Two gear trains in a food machine each have an idler wheel that runs between two plates. One shaft design should serve both. Lengths are from the inner face of the first bearing.

- Bearings: 8 mm bore, 6 long, with their inner faces 23.96 apart.
- The wheel is steel and 23.6 long, with teeth from 1.4 to 9.4. It is also used elsewhere as a driving wheel, so its bore is 10 mm with a flat 4.02 from the axis. It should not creep round on the shaft.
- Torque goes from tooth to tooth through the wheel, not into the shaft. The worse of the two trains pushes sideways with 612 N when it stalls.
- Speeds reach 100 rpm, with grease; damp air.
- 2,000 a year, two in each machine.

Sideways load is all this shaft has to carry. The wheel's teeth sit near the first bearing, which takes about 440 N. At the teeth the moment is 440 × 8.4 = 3,700 N mm. On a 10 mm section with a flat, about 80 mm³, that is 46 MPa. Stainless 303 carries it easily, resists the damp and turns quickly from bar.

The middle is 10 mm in diameter and 23.8 long, so it stands between the bearings with 0.16 mm of play. The ends are 8 mm journals, 6.5 long.

The flat is there only to keep the wheel from creeping. I put it 4 mm from the axis, which is just the radius of the journals. The cutter can then run out past both shoulders in one pass without touching the bearing seats. Nothing else tells the ends apart, so the shaft fits either way round.

CAD program (CadQuery, mm):

```python
"""Idler shaft."""

import cadquery as cq


def shaft(steps, chamfer=0.4):
    """A turned shaft: (diameter, from, to) steps along z."""
    points = [(0, steps[0][1])]
    for k, (d, z0, z1) in enumerate(steps):
        before, after = steps[k - 1][0] if k else 0, steps[k + 1][0] if k + 1 < len(steps) else 0
        points += [(d / 2 - chamfer, z0), (d / 2, z0 + chamfer)] if d - before > 2 * chamfer else [(d / 2, z0)]
        points += [(d / 2, z1 - chamfer), (d / 2 - chamfer, z1)] if d - after > 2 * chamfer else [(d / 2, z1)]
    points.append((0, steps[-1][2]))
    return cq.Workplane("XZ").polyline(points).close().revolve(360, (0, 0), (0, 1))


def flat(z0, z1, at=4):
    return cq.Workplane("XY", origin=(at, 0, z0)).box(20 - at, 40, z1 - z0, centered=(False, True, False))


IDLER_SHAFT, IDLER_FLAT = [(8, -6.5, 0), (10, 0, 23.8), (8, 23.8, 30.3)], (-1, 25)

result = shaft(IDLER_SHAFT).cut(flat(*IDLER_FLAT))
```
